This panel closes the left flank of a pool robot and shields the track's upper run from hands and cable; 60,000 are needed a year, for sun and chlorinated water. Take x outward from the robot's middle, y rearward from the front axle and z up from the floor. The chassis wall's outer face is at x 160 and its inner face near x 157, with its top edge at z = 147.2 - 0.172y as far as y 262 and about 10 mm lower behind; screws of 3.5 x 13 mm come through it from outside at (y, z) = (85, 120.9), (160, 108) and (235, 95.1). The track fills x 165.5 to 202, and the top of its upper run lies at z = 141 - 0.174y, from y 12 to y 345. Above, 2.5 mm covers end along a line through (29, 131), (79, 153), (178, 185), (256, 176), (292, 184) and (360, 184), and must meet the panel flush. The tail stands on a rest at x 18, y 309, z 93, and meets the opposite panel at x 0.

ASA keeps its colour and toughness in the sun. The panel is injection moulded with a straight pull across the robot, so the ledge and the screw bosses both lie along the pull. Only the ledge's rear edge needs a slide, drawn rearward, because the ledge and the tail shut in the corner between them.

The skin is 2.5 mm thick, like the covers it meets, with a 0.6 mm seam. A ledge, 3 mm thick at its root and 2.3 mm at its edge, reaches out to x 194 from y 34 to y 345, and covers most of the track's width there. It slopes with the track and stays about 7 mm above it. A 5 mm cove blends it into the flank, where a knock on the edge bends it most, and runs out near y 240. A ledge that tapered behind y 156 would leave the track at y 225, and the last 120 mm of the upper run would lie open to hands and cable. Since the flank ends near y 300, the ledge's root is carried round the panel's rear corner to about x 110, where the draft makes it 4 mm thick. The ledge's own rear corner hangs about 80 mm out, where some 20 N would bend it down onto the track. The chassis' designer is therefore asked to raise the wall behind y 262 by about 10 mm, to z = 147.2 - 0.172y, as far as y 345, before the panel is made. There it will lie 0.3 mm under the ledge and bear it, and less than 50 mm of the corner will hang free. Until then nothing bears the corner.

Three tabs reach down inside the chassis wall. Each has a 7.6 mm boss, 13 mm deep, so the screws pull the tab against the wall, with their heads outside, clear of the track. A small round pip stands on the flank.

CAD program (build123d, mm):

```python
"""Left side panel."""

import math
from functools import cache
from build123d import *

WALL = 2.5  # covers
SEAM = 0.6  # gap between two covers
DRAFT = 1.0
FINE = 0.6  # draft of ribs, teeth, bores and deep walls
HULL = [(80, -46, 301, 160, 17, 2, 7.8, 6.4), (110, -44, 318, 159, 12, 0, 8, 6.7), (135, -41, 331, 158, 10, -3, 7.4, 7), (158, -37, 339, 156, 9, -3, 6.4, 7),
        (184, -29, 333, 148, 11, 0, 4.9, 6.5), (210, -17, 326, 135, 12, 10, 3.4, 5.6), (235, -1, 315, 119, 14, 21, 2.5, 4.6), (264, 21, 299, 96, 16, 30, 2, 3)]
HULL_WIDEST, TAIL_BOW = 100, 5
LEDGE_BLEND = 5
PIP_AT = (153.6, 153.7)
BELT_TOP = [(29, 131), (79, 153, 200), (178, 185, 6), (256, 176, 20), (292, 184, 20), (360, 184)]
DECK_Z, DECK_FALL = 147.5, 0.172  # the ledges' underside at y = 0, and its fall to the rear
LEDGE = [(159, 18), (194, 34, 4), (194, 351, 6), (155, 351, 6), (95, 291), (140, 256), (150, 53.5), (159, 53.5)]  # it covers the track's upper run to its rear end, and is rooted round the tail's corner
COVE = [(150, 40), (180, 40), (180, 196), (150, 256)]  # the ledge's blend runs out along the slanting edge
FLOOR_Z = 16
SIDE_X = 160
PANEL_SCREWS_Y, PANEL_SCREW_DROP = (85, 160, 235), 12
MEDIUM = (3.5, 13, 6.6, 2.9)


def tan(degrees):
    return math.tan(math.radians(degrees))


def polar(r, degrees):
    return r * math.cos(math.radians(degrees)), r * math.sin(math.radians(degrees))


def box(x0, x1, y0, y1, r=0):
    return [(x0, y0, r), (x1, y0, r), (x1, y1, r), (x0, y1, r)]


def corners(points, grow=0.0, z=0.0):
    """An outline through (x, y) or (x, y, radius), moved outward by grow: for each corner its point, or the three points of its arc."""
    spots = [Vector(p[0], p[1], z) for p in points]
    hand = math.copysign(1, sum(a.cross(b).Z for a, b in zip(spots, spots[1:] + spots[:1])))
    found = []
    for k, p in enumerate(points):
        a, b = (spots[k] - spots[k - 1]).normalized(), (spots[(k + 1) % len(spots)] - spots[k]).normalized()
        at = spots[k] + Vector(a.Y + b.Y, -a.X - b.X) * (hand * grow / (1 + a.dot(b)))
        if len(p) < 3 or not p[2]:
            found.append([at])
            continue
        r, half = max(p[2] + grow * math.copysign(1, hand * a.cross(b).Z), 0.3), math.acos(a.dot(b)) / 2
        found.append([at - a * r * math.tan(half), at + (b - a).normalized() * r * (1 / math.cos(half) - 1), at + b * r * math.tan(half)])
    return found


def edges_through(found):
    edges = []
    for this, following in zip(found, found[1:] + found[:1]):
        edges += [Edge.make_three_point_arc(*this)] if len(this) > 1 else []
        edges += [Edge.make_line(this[-1], following[0])] if (this[-1] - following[0]).length > 1e-6 else []
    return edges


def outline(points, grow=0.0, z=0.0):
    return Wire(edges_through(corners(points, grow, z)))


def ruled(*levels):
    """A straight loft through outlines at several heights, whose faces stay planes and cones."""
    levels = [edges_through(level) for level in levels]
    faces = [Face(Wire(levels[0])), Face(Wire(levels[-1]))]
    for low, high in zip(levels, levels[1:]):
        for a, b in zip(low, high):
            if a.geom_type == GeomType.LINE and (a % 0).cross(b % 0).length < 1e-9:
                faces.append(Face(Wire.make_polygon([a @ 0, a @ 1, b @ 1, b @ 0])))
            elif a.geom_type == GeomType.CIRCLE and (a.arc_center - b.arc_center).cross(Vector(0, 0, 1)).length < 1e-7 and (a % 0).cross(b % 0).length < 1e-9:
                faces.append(Face.revolve(Edge.make_line(a @ 0, b @ 0), math.degrees(a.length / a.radius), Axis(a.arc_center, (a @ 0 - a.arc_center).cross(a % 0))))
            else:
                faces.append(Face.make_surface_from_curves(a, b))
    return Solid(Shell(faces))


def prism(points, z0, z1, draft=0.0, grow=0.0, plane=Plane.XY):
    """An outline carried from z0 to z1 of a plane; it narrows on the way by the draft."""
    if not draft:
        return plane * Solid.extrude(Face(outline(points, grow, z0)), (0, 0, z1 - z0))
    return plane * ruled(corners(points, grow, z0), corners(points, grow - abs(z1 - z0) * tan(draft), z1))


def rod(d, z0, z1, draft=0.0, at=(0, 0), plane=Plane.XY):
    """A pin of diameter d at z0 that runs to z1 and narrows by the draft."""
    base, length = Plane((*at[:2], z0), (1, 0, 0), (0, 0, z1 - z0)), abs(z1 - z0)
    return plane * (Solid.make_cone(d / 2, d / 2 - length * tan(draft), length, base) if draft else Solid.make_cylinder(d / 2, length, base))


def spun(points, degrees=360):
    """A solid of revolution about z, from corners (r, z) or (r, z, radius)."""
    return Solid.revolve(Plane.XZ * Face(outline(points)), degrees, Axis.Z)


def pilot(screw, mouth, end, at=(0, 0), plane=Plane.XY):
    """The cored hole for a thread-forming screw, with its lead-in."""
    r, way = round(0.8 * screw[0], 1) / 2, math.copysign(1, end - mouth)
    tip = r - abs(end - mouth) * tan(FINE)
    return plane * (Pos(*at[:2]) * spun([(0, mouth - way), (r + 0.5, mouth - way), (r + 0.5, mouth), (r, mouth + way * 0.6), (tip, end), (0, end)]))


SIDE = Plane.YZ  # draws in y and z, runs along x
FRONT = Plane.XZ  # draws in x and z, runs along -y


def deck(y):
    return DECK_Z - DECK_FALL * y


def hull_point(row, degrees):
    z, front, rear, half, bow, taper, full_front, full_rear = row
    c, s = polar(1, degrees)
    full = full_front if s < 0 else full_rear
    k = (abs(c) ** full + abs(s) ** full) ** (-1 / full)
    u, v = c * k, s * k
    if s < 0:
        return Vector(u * half, HULL_WIDEST + v * (HULL_WIDEST - front) + bow * (u * v) ** 2, z)
    return Vector(u * (half - taper * v * v), HULL_WIDEST + v * (rear - HULL_WIDEST) - TAIL_BOW * abs(u) * v * v, z)


@cache
def hull(depth=0.0):
    """Front, flanks and tail, at a depth under the outer face."""
    rings, angles = [], [-90 + 7.5 * k for k in range(25)]
    for k, row in enumerate(HULL):
        points = []
        for a in angles:
            along = hull_point(row, a + 0.5) - hull_point(row, a - 0.5)
            up = hull_point(HULL[min(k + 1, len(HULL) - 1)], a) - hull_point(HULL[max(k - 1, 0)], a)
            normal = along.cross(up).normalized()
            points.append(hull_point(row, a) - Vector(normal.X, normal.Y) * (depth / (1 - normal.Z ** 2)))
        ways = [Vector(points[1].X, 0), Vector(-points[-2].X, 0)]
        left = Edge.make_spline(points, ways, parameters=list(range(len(points))), scale=False)
        rings.append(Wire([left, left.mirror(Plane.YZ)]))
    return Solid.make_loft(rings)


def belt(gap=0.0):
    """The room of the left side panel, between the white covers and the deck."""
    low = [(360, deck(360)), (58, deck(58))]
    return prism([(53, 141.5), *BELT_TOP[1:], *low], 0, 200, FINE, gap + SIDE_X * tan(FINE), SIDE)


def tub_x(z):
    """The inside of the chassis' side wall."""
    return SIDE_X - 3.7 + (z - FLOOR_Z) * tan(FINE)


def panel_screw(y):
    return y, deck(y) - PANEL_SCREW_DROP


def panel_tab(y):
    """A tab of the side panel that reaches down inside the chassis."""
    foot = panel_screw(y)[1] - 6
    return [(y - 12, deck(y - 12) + 2), (y - 7, foot, 4), (y + 7, foot, 4), (y + 12, deck(y + 12) + 2)]


def tab_x(y):
    return tub_x(panel_screw(y)[1] - 6)


def ledge_section(end):
    return [(10, deck(10)), (end, deck(end)), (end, deck(end) + 3), (10, deck(10) + 3)]


def ledge_cove():
    """The blend from the flank into the ledge's top."""
    def section(y):
        z = deck(y) + 3
        x = max(point.X for point, _ in hull().find_intersection_points(Axis((0, y, z + LEDGE_BLEND), (1, 0, 0))))
        cove = [(x - 1.5, z - 1), (x + 2 * LEDGE_BLEND, z - 1), (x + 0.6, z + 0.6, LEDGE_BLEND), (x - 1.5, z + 2 * LEDGE_BLEND)]
        return FRONT.offset(-y) * outline(cove)
    return Solid.make_loft([section(y) for y in range(50, 251, 40)])


@cache
def make_left_panel():
    with BuildPart() as panel:
        add(hull() & belt(-SEAM / 2))
        add(prism(ledge_section(360), 90, 200, FINE, 0.72, SIDE) & prism(LEDGE, 80, 160))
        add(ledge_cove() & prism(COVE, 80, 170) & belt(-SEAM))
        add(rod(5, 150, 170, 0, PIP_AT, SIDE) & hull(-0.5))
        add(hull(WALL), mode=Mode.SUBTRACT)
        add(prism(box(-5, SEAM / 2, 280, 360), 70, 200), mode=Mode.SUBTRACT)
        for y in PANEL_SCREWS_Y:
            at, inner = panel_screw(y), tab_x(y)
            add(prism(panel_tab(y), inner - WALL, inner, plane=SIDE))
            add(rod(7.6, inner - 1, inner - 13, DRAFT, at, SIDE))
            add(pilot(MEDIUM, inner, inner - 11, at, SIDE), mode=Mode.SUBTRACT)
    return panel.part


result = make_left_panel()
```
